The lower hinge pin of a wafer dryer's door needs a fixed block that also lets the fitter set the door's height. Distances down are from the lower end of the door's hinge leaf.
- Pin: M8 thread 22 long, screwed up through the block and locked by a nut 4 thick. The door rides on its shoulder, 1 mm down, and turns on the 12 mm long journal above it.
- Front plate: its face is 13 behind the hinge axis. Plate and stiffener together are 10 thick, with a 10 mm hole through both, 8.6 down, in line with the axis. Their back can be reached.
- A soft tube leaves the plate 32 down.
- Load: the door's 33 N, and 1.25 kN across the pin when the open door is pushed against its stop.
- Splashes of water and cleaning alcohol.
- Yearly need: 300, two per machine.

The pin stands 13 mm off the plate, so a push on the door tries to tip the block over. A round tenon, 9.8 × 12, goes through plate and stiffener: it locates the block, and its last 2 mm stand out behind for the weld. The block's flat foot resists the tipping: with its edge 7 mm from the tenon's middle, it pulls the tenon with 1,250 × 13 / 7 = 2,300 N, or 31 MPa. The twist is worse: the journal's middle is 13.6 mm above the block's, so a push along the plate turns the tenon with 1,250 × 13.6 = 17 N m, or 92 MPa in shear. The push itself shears the tenon's 75 mm² with another 17 MPa. Together that makes about 190 MPa, and 304 yields at about 205, so the tenon holds, but only just. As it is round, only the weld stops it from turning, so the weld must run all round.

- **Body, 14 × 14, standing 20 off the plate:** it leaves 3 mm of steel round the M8 thread.
- **Thread right through:** 14 mm gives eleven turns, and each turn of the pin moves the door by 1.25 mm.
- **Place:** the block spans 1.6 to 15.6 down. The locked pin ends at 23, short of the tube.

Block and tenon are milled from one piece of 304 bar, so no joint lies at the most loaded section.

The model, in FreeCAD:

```python
"""Bottom hinge block.

The origin is on the hinge axis at the block's middle, 8.6 below the leaf's lower end.
y points up along the pin and z away from the plate, so DOWN leads into the plate and BACK up the pin.
"""

import FreeCAD as App
import Part
from FreeCAD import Vector

DOWN = Vector(0, 0, -1)
BACK = Vector(0, 1, 0)
HINGE_W = 13
HINGE_BLOCK = 14
HINGE_THREAD = 8
TENON_D = 9.8
TENON_L = 12

hole = HINGE_THREAD

half = HINGE_BLOCK / 2
lug = Part.makeBox(HINGE_BLOCK, HINGE_BLOCK, HINGE_W + half, Vector(-half, -half, -HINGE_W))
top_sides = [
    e for e in lug.Edges
    if abs(e.CenterOfMass.z - half) < 1e-6 and abs(abs(e.CenterOfMass.x) - half) < 1e-6
]
lug = lug.makeFillet(2, top_sides)
lug = lug.fuse(Part.makeCylinder(TENON_D / 2, TENON_L, Vector(0, 0, -HINGE_W), DOWN))
lug = lug.cut(Part.makeCylinder(hole / 2, HINGE_BLOCK, Vector(0, -half, 0), BACK))

result = lug.removeSplitter()
Part.show(result)
```
